In a motor's spring-applied holding brake, this disc turns with the shaft until it is clamped between a moving steel armature and a fixed steel plate. Sizes in mm, from the armature's rubbing face.

- Clamping force 230 N. Holding torque 3.2 N m or more.
- Spacers 6.45 long set the fixed plate's distance from the magnet. The armature takes 3.3 of that, and the released air gap must be 0.15, within 0.04 for the whole chain.
- The spacers' inner sides stand 26.5 from the axis.
- The plate has a 37 bore.
- Hub: twelve straight teeth, 3.6 wide, 26 across the roots and 30 across the tips. It begins 1.05 from the datum and runs on through the plate. The disc must slide on it freely.
- Dry, up to 100 °C.
- 8,000 a year.

Torque grows with radius, so the rubbing bands go as far out as the spacers let them: 46 to 52 mm across. With a phenolic lining's friction of 0.4, two faces hold 2 × 230 × 0.0245 × 0.4 = 4.5 N m, at a pressure of 0.5 MPa.

The spacer length less armature and gap leaves 3.00 mm for the disc. Pressing can't hold that closely enough, so both bands are faced afterwards. They stand 0.4 mm above the web, and only they need facing.

The hub starts inside the disc, so the 2.2 mm web would meet only 1.55 mm of tooth. A collar, 35 across, reaches 2.5 mm into the plate's bore and brings that to 4.45 mm, before the lead-ins. The spline has 0.1 mm of play to slide, a slight draft for the mould, and a cone at its mouth to find the hub.

The whole disc is pressed from one weighed charge of bakelite, in a brake-lining grade with a static friction of 0.4 or more on steel, so no lining has to be bonded on.

The model, in CadQuery:

```python
"""Friction disc, as faced. It rubs on two raised bands at its rim; for the pressed blank, set stock to what is faced off each."""

import cadquery as cq

DISC_D = 52
DISC_T = 3  # over its two friction bands
DISC_BAND = (46, 0.4)  # their bore, and their height over the web
DISC_COLLAR = (35, 2.5)  # lengthens the spline: diameter, length
HUB_LEAD_IN = 0.8
SPLINE = (12, 26, 30, 3.6)  # teeth, root, tip, tooth width
SPLINE_PLAY = 0.1


def profile(points):
    """Half the section of a turned shape."""
    return cq.Workplane("XZ").polyline([(d / 2, z) for d, z in points]).close()


def spline(play=0):
    teeth, root, tip, width = SPLINE
    tooth = cq.Sketch().rect(tip - root, width + 2 * play).vertices().fillet(0.6).reset()
    return (
        cq.Sketch()
        .circle(root / 2 + play)
        .parray(root / 2 + play, 0, 360, teeth)
        .each(lambda loc: tooth.moved(loc))
        .reset()
        .clean()
    )


stock = 0

(band, rise), (collar, length) = DISC_BAND, DISC_COLLAR
rear = [(0, rise), (band - 2 * rise, rise), (band + 2 * stock, -stock), (DISC_D, -stock)]
front = [(DISC_D - 0.1, DISC_T + stock), (band + 2 * stock, DISC_T + stock), (band - 2 * rise, DISC_T - rise)]

disc = profile(
    [*rear, *front, (collar + 0.2, DISC_T - rise), (collar, DISC_T + length), (0, DISC_T + length)]
).revolve(360, (0, 0, 0), (0, 1, 0))
disc = disc.cut(cq.Workplane("XY").placeSketch(spline(SPLINE_PLAY)).extrude(DISC_T + length, taper=-0.6))

# lead-in for the hub
lead_in = cq.Solid.makeCone(
    SPLINE[1] / 2,
    SPLINE[1] / 2 + HUB_LEAD_IN,
    HUB_LEAD_IN,
    pnt=cq.Vector(0, 0, DISC_T + length - HUB_LEAD_IN),
)
disc = disc.cut(cq.Workplane(obj=lead_in))

result = disc
```
